A powered rescue buoy runs into quays, boats and sometimes people, bow first. This part softens the blow and protects the plastic hull behind it.
- Datum: centre of the bow's arc, at the hull's widest line; forward is -y, z up.
- The hull's skin there has a radius of about 366 mm. It lies 3 to 9 mm further in at 30 mm above the line, and about 2 mm further in at 30 mm below.
- Five M5 threads, 9.5 mm deep, point to the arc's centre at (0,-366), (±125,-344) and (±236,-278), all at z 0.
- Nothing hard may stand proud of the face.
- Salt water, strong sun, -10 to 55 °C.
- 500 a year.

EPDM stays elastic in the cold and stands sun and salt water. I compression mould the strip in its final curve, so it lies on the bow without being forced and doesn't pull at its end screws.

The face has a radius of 378 mm, which puts 12 mm of rubber over the stem. The strip is 60 mm high and reaches 48° to each side, past the outer screws at about 40°. Its back copies the hull's skin, so the load spreads over the whole strip. Four grooves, 3.5 mm wide and 2.5 mm deep, leave five lengthwise ribs that give first.

Each screw sits in a 10 mm bore with 4 mm of rubber under its head. A 2.75 mm head then ends at least 5 mm below the face, and a 10 mm screw still reaches 6 mm into its thread.

The part in CadQuery (millimetres):

```python
"""Bumper. Ribbed rubber strip; its origin is the centre of the bow's arc."""

import math
import cadquery as cq

MID = 120  # widest line and mould parting
LEG_X, LEG_END = 310, 130
LEG_HALF, LEG_UP, LEG_DOWN, LEG_FULL = 90, 72, 68, (2.8, 4.5)
HULL_ROWS = [
    (0, -485, 0, -86, 176, 0, 3.2, 2.6),
    (125, -463, 56, -82, 177, 2, 3.2, 2.7),
    (236, -397, 110, -66, 185, 8, 3.3, 2.8),
    (317, -292, 156, -37, 200, 20, 3.3, 3.0),
    (368, -165, 190, 8, 205, 42, 3.0, 3.2),
    (390, -55, 207, 52, 202, 56, 2.8, 3.6),
    (398, 40, 216, 92, 197, 56, 2.8, 4.1),
    (LEG_X + LEG_HALF, LEG_END, LEG_X - LEG_HALF, LEG_END, MID + LEG_UP, MID - LEG_DOWN, *LEG_FULL),
]
BOW_Y = -119  # centre of the bow's arc
BUMPER_HALF, BUMPER_SPAN, BUMPER_BACK = 30, 48, 345
BUMPER_R, BUMPER_CROWN, BUMPER_LEAN = 378, 3, 1.5
BUMPER_RIBS, GROOVE_W, GROOVE_DEEP = 5, 3.5, 2.5
UNDER_HEAD = 4  # rubber left under a screw's head


def pin(plane, d, start, end):
    return cq.Workplane(plane).workplane(offset=start).circle(d / 2).extrude(end - start)


def arch(points, start, end):
    return cq.Edge.makeSpline(points, tangents=[start, end], parameters=list(range(len(points))), scale=False)


def oval(centre, across, high, fullness, count=16):
    """Closed section of four quarters that meet at the widest line and the crowns. Fullness 2 is an ellipse, 6 nearly square."""
    centre, across, step, edges = cq.Vector(*centre), cq.Vector(*across), math.pi / count, []
    for way, rise, n in zip((1, -1), [cq.Vector(*h) for h in high], fullness):
        points = []
        for k in range(count + 1):
            c, s = math.cos(k * step), abs(math.sin(k * step))
            points.append(centre + (across * c + rise * s) * ((abs(c) ** n + s**n) ** (-1 / n) * way))
        start, crown, half = rise * (way * step), across * (-way * step), count // 2
        edges += [arch(points[:half + 1], start, crown), arch(points[half:], crown, start * -1)]
    return cq.Wire.assembleEdges(edges)


def faired(rows):
    """A row midway between each two, on the smooth curve through them; the legs run out straight."""
    beyond = lambda end, last: (end[0], 2 * end[1] - last[1], end[2], 2 * end[3] - last[3], *end[4:])
    padded, out = [beyond(rows[0], rows[1]), *rows, beyond(rows[-1], rows[-2])], []
    for k, row in enumerate(rows[:-1]):
        out += [row, tuple((9 * (b + c) - a - d) / 16 for a, b, c, d in zip(*padded[k:k + 4]))]
    return out + rows[-1:]


def lofted(sections):
    solid = cq.Solid.makeLoft(sections)
    return solid if solid.Volume() > 0 else cq.Solid.makeSolid(solid.Shells()[0])


def float_loft():
    rows = faired([(-r[0], r[1], -r[2], *r[3:]) for r in HULL_ROWS[:0:-1]] + HULL_ROWS)
    return lofted([oval(((xo + xi) / 2, (yo + yi) / 2, MID), ((xo - xi) / 2, (yo - yi) / 2, 0), ((0, 0, top - MID), (0, 0, MID - low)), n)
                   for xo, yo, xi, yi, top, low, *n in rows])


BUMPER_SPOTS = [(math.copysign(HULL_ROWS[abs(k)][0], k), HULL_ROWS[abs(k)][1]) for k in range(-2, 3)]
BUMPER_SEATS = [cq.Plane(origin=(x, y - BOW_Y, 0), normal=(x, y - BOW_Y, 0)) for x, y in BUMPER_SPOTS]


def bumper_r(z):
    """The bumper's face, z from its middle."""
    return BUMPER_R - BUMPER_CROWN * (z / BUMPER_HALF) ** 2 - BUMPER_LEAN * z / BUMPER_HALF


to_bumper, pitch = cq.Vector(0, -BOW_Y, -MID), 2 * BUMPER_HALF / BUMPER_RIBS
outline = (
    cq.Workplane("XY")
    .moveTo(bumper_r(-BUMPER_HALF), -BUMPER_HALF)
    .threePointArc((bumper_r(0), 0), (bumper_r(BUMPER_HALF), BUMPER_HALF))
    .lineTo(BUMPER_BACK, BUMPER_HALF)
    .lineTo(BUMPER_BACK, -BUMPER_HALF)
    .close()
)
section = (
    cq.Sketch()
    .face(outline.val())
    .vertices("not <X")
    .chamfer(1.5)
    .reset()
    .push([(bumper_r(z), z) for z in (pitch * k - BUMPER_HALF for k in range(1, BUMPER_RIBS))])
    .slot(2 * GROOVE_DEEP - GROOVE_W, GROOVE_W, mode="s")
    .reset()
)
bumper = (
    cq.Workplane("XZ")
    .placeSketch(section)
    .revolve(2 * BUMPER_SPAN, (0, 0, 0), (0, 1, 0))
    .rotate((0, 0, 0), (0, 0, 1), -90 - BUMPER_SPAN)
    .cut(cq.Workplane(obj=float_loft().translate(to_bumper)))
)
for p in BUMPER_SEATS:
    bumper = bumper.cut(pin(p, 5.5, -2, UNDER_HEAD + 1)).cut(pin(p, 10, UNDER_HEAD, 20))

result = bumper
```
